- Gives a utility's barrel lock something to grip behind a removable steel cover.
- It stands on a level steel shelf. Heights are from the shelf's top, depths back from the cover's outer face.
- Cover: 1.5 mm thick, with a 14.3 mm knockout centred 17.5 mm above the shelf.
- Lock: its nose passes an 11 mm hole in line with the knockout and spreads behind it. The gripped sheet must lie within 6 mm of the cover's outer face.
- The shelf is flat from 6 mm behind the cover's outer face backward.
- Load: someone pulling at the locked cover by hand.
- Outdoors, behind the cover; damp.
- 10,000 a year.

An angle of 3 mm sheet serves, one leg to weld, one for the lock. At 10,000 a year it comes from a progressive die, in galvanised steel, and is powder coated with the case after welding.

The bracket is 26 mm wide. Its foot runs 27.5 mm front to back, which leaves room for spot welds behind the bend. The upright leg's front face is 2.5 mm behind the cover's outer face, so 1 mm stays free between the two sheets. Its back, at 5.5 mm, leaves 0.5 mm of the lock's 6 mm for welding and paint.

The 11 mm hole is centred 17.5 mm up, in line with the knockout. It keeps 7.5 mm of metal at each side and 5.5 mm above. Its lower edge is 6 mm above the end of the bend, twice the sheet's thickness, so forming does not pull it out of round.

A hard pull by hand, taken as 300 N, sets the thickness. It acts 16 mm above the middle of the foot's sheet. That is 4800 N mm on a section of 26 x 3 mm, or about 123 MPa, where this steel yields at about 250 MPa. Sheet of 1.5 mm, like the cover's, would see 515 MPa and start to bend open at some 145 N.

The part in build123d (millimetres):

```python
"""Lock bracket. A barrel lock through the cover's knockout catches behind its hole.

y is up from the shelf's top; z runs forward from the inside of the case's back, so the cover's outer face is at z = FACE_H.
"""

from build123d import *

WIDTH = 1348
DEPTH = 152
SHEET = 1.5
BEND = 2
PLAY = 0.3

FACE_H = DEPTH - SHEET
LIP_H = FACE_H - SHEET - PLAY
SHELF_Y = 362.5
LOCK = (68, 380)
LOCK_HOLE = 11
LOCK_W = 26
LOCK_T = 3  # the bracket's own sheet; SHEET is the cover's
HALF = LOCK_T / 2
CUT = Mode.SUBTRACT
ACROSS = {"x": (Plane.YZ, Vector(1, 0, 0)), "y": (Plane.XZ, Vector(0, 1, 0)), "z": (Plane.XY, Vector(0, 0, 1))}


def prism(sketch, axis, start, end, mode=Mode.ADD):
    """A sketch in the two other coordinates, extruded along the axis."""
    plane, way = ACROSS[axis]
    extrude(Pos(way * start) * (plane * sketch), end - start, dir=way, mode=mode)


def rounded(points, r):
    """The edges of a polyline whose corners are arcs of radius r."""
    points = [Vector(p) for p in points]
    ends = [points[0]]
    with BuildLine() as path:
        for before, corner, after in zip(points, points[1:], points[2:]):
            a, b = (corner - before).normalized(), (after - corner).normalized()
            setback = r * (a - b).length / (a + b).length
            Line(ends[-1], corner - a * setback)
            ends.append(corner + b * setback)
            TangentArc(corner - a * setback, ends[-1], tangent=a)
        Line(ends[-1], points[-1])
    return path.edges()


def strip(edges, axis, start, end, t):
    """Sheet of thickness t about a centre line."""
    with BuildSketch() as section:
        trace(edges, t)
    prism(section.sketch, axis, start, end)


def fold(points, axis, start, end, t=SHEET, r=BEND):
    """Bent sheet through the corners of its centre line."""
    strip(rounded(points, r + t / 2), axis, start, end, t)


def holes(d, places, axis="z", start=-WIDTH, end=WIDTH, mode=CUT):
    with BuildSketch() as sketch, Locations(*places):
        Circle(d / 2)
    prism(sketch.sketch, axis, start, end, mode)


eye, face = LOCK[1] - SHELF_Y, LIP_H - 0.7 - HALF  # the front lies 2.5 behind the cover's outer face
with BuildPart() as bracket:
    fold([(HALF, face - LOCK_W), (HALF, face), (eye + LOCK_HOLE, face)], "x", -LOCK_W / 2, LOCK_W / 2, LOCK_T, LOCK_T)
    holes(LOCK_HOLE, [(0, eye)])

result = bracket.part
```
